Design the moving half of a drone's boom hinge, 20 a year; a mirrored version follows from it.

Datum: the boom's axis at the pivot's station; X outward, Y outboard, Z up.

- Fixed block: face at X = 4, with a round recess 24 mm wide, narrowing to 22 over 1.5 mm depth.
- Pivot: vertical at (0, −17.5), a 3.95 mm brass bush. The fork is 9.9 mm wide inside. A rubber washer, 8.6 × 1.5 mm, goes on each side of your part and needs 0.35 mm squeeze.
- Outer tube: carbon, 20 mm outside, 18 inside, from X = 4.5 outward; removable. A 2.6 mm hole crosses it along Y at X = 43. Five wires pass through.
- Latch: a toe of 1.8 mm radius at (18, 18) pulls inward with 120 N through a hard rubber pad 5 mm thick. The link's bars pass 8 mm apart. The lever's heel rests at Y = 13, X = 32 to 34.

A rotor lifts with 9.5 N at X = 106. The hinge folds by up to 172°.

The shape joins a tube clamp, a hinge arm and a hook, which suits one sintered PA12 piece, tumbled, with only the pivot hole reamed, to 4.0 mm, and the inner end of the tube's bore eased by hand.

The barrel is 26 mm across, so the lever's heel lands on it, and takes in 45.5 mm of tube. It is slit below from X = 13 outward, and four M2 screws in lugs close these 37 mm on the tube. The bore's inner 8.5 mm stays a closed ring with 0.1 mm of play, less than sintering can promise, so it is eased by hand until the tube slides home. A set screw at X = 43 enters the tube, so it can't creep out. The bore stays open at 18 mm for the wires.

The knuckle is 7.6 mm thick: 9.9 less two squeezed washers of 1.15. A tapered spigot 1.2 mm high enters the block's recess and takes the rotor's shear off the pivot.

The hook is 7.4 mm wide to pass between the link's bars, and undercut to hold the toe. A pocket in it backs the pad but is open toward the toe, so the pad is glued in; without it the latch would close slack. At the pocket's floor, 4 mm below the toe, 120 N bends it by 480 N mm, about 8 MPa.

The part in CadQuery (millimetres):

```python
"""Hinge sleeve A."""

import math

import cadquery as cq

SIDES = (-1, 1)
NUT = {2: (4, 1.6), 3: (5.5, 2.4)}
CLEARANCE = {2: 2.4, 2.5: 2.9, 3: 3.4, 4: 4.5}
INSERT_LENGTH = {2: 3, 2.5: 4, 3: 4, 4: 6}
LEAD_IN = 0.5
PLAY = 0.2
TUBE_D = 20
TUBE_WALL = 1
SOCKET_PLAY = 0.1
SLIT = 1.5
LUG_HALF, LUG_DROP, LUG_DEPTH = 4, 14.5, 18  # clamp lugs under a tube
NUT_SINK, NUT_PLAY = 1.2, 0.05  # a snug hexagon pocket holds each clamp's nut and keeps it from turning
PIVOT_OFFSET = 17.5
BARREL_R = 13
FACE_X = 4
RECESS_D = 24
RECESS_DEPTH = 1.5
KNUCKLE_R = 4.3
KNUCKLE_HALF = 3.8
HINGE_ARM_HALF = 3.5
BUSH_D = 3.95
BUSH_PLAY = 0.05
SLEEVE_END, SLEEVE_FLAT, ARM_RIB_END, ARM_BLEND = 50, 12.3, 33, 2
SLEEVE_SCREWS = (21, 27, 39, 45)
LOCK_X, LOCK_Y = 43, 16.5
OUTER_START = 4.5
LATCH_OFFSET = 16
LINK_LENGTH = 25
TOE_REACH, TOE_R, OVER_CENTRE = 7, 1.8, 2
TOE = cq.Vector(LINK_LENGTH - TOE_REACH, LATCH_OFFSET + OVER_CENTRE)
HOOK_HALF, HOOK_ROOT, HOOK_HEIGHT = 3.7, 15.5, 21.2
HOOK_BACKLASH = 0.5  # the toe goes 0.4 deeper as the lever passes centre
SEAT_POCKET, SEAT_ROOM = ((12, 14), (TOE.x, 14), (TOE.x, 20), (16, 20), (12, 17.2)), 0.2  # in the hook, with room for its pad to bulge
SEAT_T = 5


def slab(xs, ys, zs):
    """A square pad or pocket between three pairs of limits."""
    sizes = [b - a for a, b in (xs, ys, zs)]
    return cq.Workplane("XY").box(*sizes, centered=False).translate((xs[0], ys[0], zs[0]))


def clamp_lugs(body, stations):
    """Lugs under a barrel along X, one for each pair of screws."""
    for first, second in zip(stations[::2], stations[1::2]):
        lug = (
            cq.Workplane("XZ")
            .polyline([(first - 6, -10), (first - 3, -LUG_DEPTH), (second + 3, -LUG_DEPTH), (second + 4, -10)])
            .close()
            .extrude(LUG_HALF + NUT_SINK, both=True)
        )
        body = body.union(lug)
    screws = [(x, -LUG_DROP) for x in stations]
    body = body.cut(cq.Workplane("XZ").pushPoints(screws).circle(CLEARANCE[2] / 2).extrude(LUG_HALF, both=True))
    nut_corners = (NUT[2][0] + NUT_PLAY) / math.cos(math.pi / 6)
    for side in SIDES:
        pockets = (
            cq.Workplane("XZ", origin=(0, side * LUG_HALF, 0))
            .pushPoints(screws)
            .polygon(6, nut_corners)
            .extrude(-side * 9)
        )
        body = body.cut(pockets)
    return body


hand = 1

flank = -PIVOT_OFFSET - HINGE_ARM_HALF

# the spigot takes the shear
spigot_x = FACE_X - RECESS_DEPTH + 0.3
sleeve = (
    cq.Workplane("XZ")
    .polyline([
        (spigot_x, 0),
        (spigot_x, RECESS_D / 2 - 1.4),
        (FACE_X, RECESS_D / 2 - PLAY),
        (FACE_X, BARREL_R),
        (SLEEVE_END - 0.8, BARREL_R),
        (SLEEVE_END, BARREL_R - 0.8),
        (SLEEVE_END, 0),
    ])
    .close()
    .revolve(360, (0, 0), (1, 0))
    .cut(slab((FACE_X, SLEEVE_END), (-BARREL_R, BARREL_R), (SLEEVE_FLAT, BARREL_R + 1)))
)

# the hinge arm
knuckle = (
    cq.Workplane("XY", origin=(0, -PIVOT_OFFSET, -KNUCKLE_HALF))
    .circle(KNUCKLE_R)
    .extrude(2 * KNUCKLE_HALF)
)
arm = (
    cq.Workplane("XY", origin=(0, 0, -KNUCKLE_HALF))
    .moveTo(ARM_RIB_END, -14.5)
    .lineTo(ARM_RIB_END, -11)
    .lineTo(11, -11)
    .lineTo(7, -14.2)
    .lineTo(0, -PIVOT_OFFSET + HINGE_ARM_HALF - 0.3)
    .lineTo(0, flank)
    .lineTo(12, flank)
    .tangentArcPoint((ARM_RIB_END, -14.5), relative=False)
    .close()
    .extrude(2 * KNUCKLE_HALF)
    .union(knuckle)
)
arm_root = -((BARREL_R**2 - KNUCKLE_HALF**2) ** 0.5)
sleeve = (
    sleeve.union(arm)
    .edges("|X")
    .edges(cq.selectors.BoxSelector((FACE_X, arm_root - 0.1, -KNUCKLE_HALF - 0.1), (ARM_RIB_END, arm_root + 0.1, KNUCKLE_HALF + 0.1)))
    .fillet(ARM_BLEND)
)

# the hook, undercut for the lever's toe
toe = (
    cq.Workplane("XY")
    .center(TOE.x - HOOK_BACKLASH, TOE.y)
    .circle(TOE_R + PLAY)
    .extrude(HOOK_HALF + 1, both=True)
)
hook = (
    cq.Workplane("XY")
    .polyline([
        (FACE_X + 1, 11),
        (HOOK_ROOT, 11),
        (HOOK_ROOT, BARREL_R + 0.5),
        (TOE.x, HOOK_HEIGHT - 2),
        (TOE.x, HOOK_HEIGHT),
        (TOE.x - 2.5, HOOK_HEIGHT),
        (FACE_X + 1, BARREL_R + 0.9),
    ])
    .close()
    .extrude(HOOK_HALF, both=True)
    .cut(toe)
)
seat = cq.Workplane("XY").polyline(SEAT_POCKET).close().extrude(SEAT_T / 2 + SEAT_ROOM, both=True)
sleeve = sleeve.union(hook).cut(seat)

# the lock screw's boss flares into the barrel
boss = (
    cq.Workplane("XY", origin=(LOCK_X, 0, 0))
    .moveTo(6.2, 11)
    .lineTo(0, 11)
    .lineTo(0, LOCK_Y)
    .lineTo(3, LOCK_Y)
    .radiusArc((6.2, 11), -8)
    .close()
    .revolve(360, (0, 0), (0, 1))
)
sleeve = clamp_lugs(sleeve.union(boss), SLEEVE_SCREWS)

# a bore with a lead-in at its mouth
socket_r = (TUBE_D + SOCKET_PLAY) / 2
bore_r = TUBE_D / 2 - TUBE_WALL
socket = (
    cq.Workplane("XZ")
    .polyline([
        (0, 0),
        (0, bore_r),
        (OUTER_START, bore_r),
        (OUTER_START, socket_r),
        (SLEEVE_END - LEAD_IN, socket_r),
        (SLEEVE_END, socket_r + LEAD_IN),
        (SLEEVE_END, 0),
    ])
    .close()
    .revolve(360, (0, 0), (1, 0))
)
sleeve = sleeve.cut(socket)
sleeve = sleeve.cut(slab((SLEEVE_SCREWS[0] - 8, SLEEVE_END), (-SLIT / 2, SLIT / 2), (-LUG_DEPTH, 0)))

pivot = (
    cq.Workplane("XY", origin=(0, -PIVOT_OFFSET, -KNUCKLE_HALF))
    .circle((BUSH_D + BUSH_PLAY) / 2)
    .extrude(2 * KNUCKLE_HALF)
)
lock = (LOCK_X, LOCK_Y, 0)
insert_hole = cq.Workplane("XZ", origin=lock).circle((2.5 + 1) / 2).extrude(INSERT_LENGTH[2.5] + 0.3)
screw_hole = cq.Workplane("XZ", origin=lock).circle(CLEARANCE[2.5] / 2).extrude(LOCK_Y)
sleeve = sleeve.cut(pivot).cut(insert_hole).cut(screw_hole)

if hand < 0:
    sleeve = sleeve.mirror("XZ")

result = sleeve
```
